Inside a robot's wrist, this gear passes the twist drive from one short shaft to a parallel one 120 mm away, where a 50-tooth gear of module 2 waits. Taking the outer face of the shaft's bearing as zero, the partner's teeth lie from 5 to 21 mm, and the shaft ends at 21.2 with a washer of 20 mm over it. The shaft measures 15.012 mm and carries a 5 mm key. A fixed sleeve of 90 mm ends level with the bearing, and the housing leaves a radius of 76 mm. It carries 37 N m at peak and 2,110 rpm, in grease. The shop cannot grind teeth; 1,500 a year.

With 120 mm between axes and 50 teeth opposite, this gear has 70. Its tips reach a radius of 72 mm, 4 inside the housing. The peak torque makes a tooth force of only 37 / 0.07 = 530 N, so the 16 mm face is lightly loaded. Speed matters more, since the teeth pass at 15 m/s. They are hobbed in 16MnCr5 and case hardened, and left unground. Hardening distorts them a little, so at full speed they will whine and strike each other harder. Even if that doubles the force, to 1,060 N, each millimetre of face carries only 66 N, which hardened teeth of this size bear easily. If the noise proves too much, both gears must go out to have their teeth ground.

Behind the teeth a small hub, 23 mm across and 5 long, stands on the bearing's inner ring alone. It holds the wide disc clear of the fixed sleeve.

The bore is ground to 15 mm after hardening, 0.012 under the shaft, so the gear can't rock on its key. Warmed to 120 °C it grows by about 0.018 mm and slides on by hand. The keyway is broached right through, and screw and washer keep the gear on.

The model, in build123d:

```python
"""Upper spur gear. z runs along the shaft from the wrist's centre; the outer face of the shaft's bearing lies at z = 81."""

import math
from collections import namedtuple
from build123d import *

FLOOR = Location()
KEYS = {5: (5, 3), 6: (6, 3.5), 8: (7, 4), 10: (8, 5)}  # DIN 6885 width: height, depth in the shaft
AXES = {"X": ((1, 0, 0), (0, 1, 0)), "Y": ((0, 1, 0), (0, 0, 1)), "Z": ((0, 0, 1), (1, 0, 0))}
CUT, ORIGIN = Mode.SUBTRACT, (0, 0, 0)


def heading(way):
    return Vector(AXES[way[1]][0]) * (1 if way[0] == "+" else -1) if isinstance(way, str) else Vector(way).normalized()


def at(way, point=ORIGIN, turn=0):
    """The place whose z axis points that way."""
    across = AXES[way[1]][1] if isinstance(way, str) else None
    return Plane(origin=Vector(point), x_dir=across, z_dir=heading(way)).location * Rot(0, 0, turn)


def polar(radius, angle):
    return radius * math.cos(math.radians(angle)), radius * math.sin(math.radians(angle))


def spot(frame, *point):
    return tuple((frame * Pos(*point)).position)


def aim(frame, way):
    return tuple(Vector(spot(frame, *heading(way))) - frame.position)


def oblong(u0, u1, v0, v1, radius=0):
    return [(u0, v0, radius), (u1, v0, radius), (u1, v1, radius), (u0, v1, radius)]


def eased(points):
    """Each corner (u, v, radius) as its start, middle and end; a negative radius is a chamfer."""
    flat, out = [Vector(p[0], p[1]) for p in points], []
    for k, p in enumerate(points):
        here, radius = flat[k], p[2] if len(p) > 2 else 0
        back, on = (flat[k - 1] - here).normalized(), (flat[(k + 1) % len(flat)] - here).normalized()
        half = math.radians(back.get_angle(on)) / 2
        reach = radius / math.tan(half) if radius > 0 else -radius
        middle = here + (back + on).normalized() * (radius / math.sin(half) - radius) if radius > 0 else None
        out.append((here + back * reach, middle, here + on * reach))
    return out


def outline(points):
    """A sketch face through corners (u, v) or (u, v, radius)."""
    if isinstance(points, Face):
        return points
    turns, edges = eased(points), []
    for (start, middle, end), following in zip(turns, turns[1:] + turns[:1]):
        if middle is not None:
            edges.append(Edge.make_three_point_arc(start, middle, end))
        elif (end - start).length > 1e-6:
            edges.append(Edge.make_line(start, end))
        if (following[0] - end).length > 1e-6:
            edges.append(Edge.make_line(end, following[0]))
    return Face(Wire(edges))


def spin(profile, axis="Z", centre=ORIGIN, mode=Mode.ADD):
    """Revolves corners (radius, height) about an axis."""
    revolve(at("+" + axis, centre) * Rot(90, 0, 0) * outline(profile), Axis(centre, AXES[axis][0]), mode=mode)


def slab(shape, axis, start, end, mode=Mode.ADD, frame=FLOOR):
    """Extrudes an outline along an axis; it lies on the next two axes (X: y, z; Y: z, x; Z: x, y)."""
    extrude(frame * at("+" + axis) * Pos(0, 0, start) * outline(shape), end - start, aim(frame, "+" + axis), mode=mode)


def key_top(bore, wide):
    """From the axis to the floor of a hub's keyway."""
    return bore / 2 + KEYS[wide][0] - KEYS[wide][1] + 0.3


def keyway(bore, wide, start, end):
    slab(oblong(0, key_top(bore, wide), -wide / 2, wide / 2), "Z", start, end, CUT)


def flank(module, teeth, backlash):
    """Radius and half the tooth's angle, from root to tip of a 20 degree involute."""
    pitch = module * teeth / 2
    base, involute = pitch * math.cos(math.radians(20)), lambda a: math.tan(a) - a
    half = (math.pi * module / 2 - backlash) / (2 * pitch) + involute(math.radians(20))
    return [(r, half - involute(math.acos(min(1, base / r)))) for r in (pitch + module * f for f in (-1.25, -0.7, 0, 0.5, 1))]


BACKLASH = 0.12


def toothed(module, teeth, backlash=BACKLASH, above=0):
    """A spur gear's or a spline's section, with a tooth on +x; a hub's gaps stand "above" its tips."""
    side, edges = [(r, math.degrees(a)) for r, a in flank(module, teeth, backlash)], []
    side[-1] = (side[-1][0] + above, side[-1][1])
    side[0] = (side[0][0] + above, side[0][1])
    for k in range(teeth):
        rising = [polar(r, 360 * k / teeth - a) for r, a in side]
        falling = [polar(r, 360 * k / teeth + a) for r, a in side[::-1]]
        following = polar(side[0][0], 360 * (k + 1) / teeth - side[0][1])
        edges += [Edge.make_three_point_arc(*rising[::2]), Edge.make_line(rising[-1], falling[0]),
                  Edge.make_three_point_arc(*falling[::2]), Edge.make_line(falling[-1], following)]
    return Face(Wire(edges))


def hobbed(module, teeth, start, end, backlash=BACKLASH):
    """Cuts the gaps into a turned blank."""
    gaps = Face(Wire.make_circle(module * (teeth + 4) / 2), [toothed(module, teeth, backlash).outer_wire()])
    slab(gaps, "Z", start, end, CUT)


def tip(module, teeth):
    return module * (teeth + 2) / 2


Mitre = namedtuple("Mitre", "teeth face bore key hub spline", defaults=(0,))
TWIST_WHEEL = Mitre(20, 10, 15, 5, [(15, 31), (15, 41), (10, 41), (10, 42)])
SPUR_MODULE, SPUR_TEETH, SPUR_X = 2, (70, 50), (86, 102)
SLEEVE_END = 81
CROSS_D = TWIST_WHEEL.bore


def spur_profile(teeth):
    """Warmed to 120 degrees C, the gear slides onto its shaft by hand."""
    bore, r = CROSS_D / 2, tip(SPUR_MODULE, teeth)
    return [(bore, SLEEVE_END, -0.5), (11.5, SLEEVE_END), (11.5, SPUR_X[0]), (r, SPUR_X[0]), (r, SPUR_X[1]), (bore, SPUR_X[1], -0.5)]


teeth = SPUR_TEETH[0]

with BuildPart() as gear:
    spin(spur_profile(teeth))
    keyway(CROSS_D, TWIST_WHEEL.key, SLEEVE_END, SPUR_X[1])
    hobbed(SPUR_MODULE, teeth, *SPUR_X)

result = gear.part
```
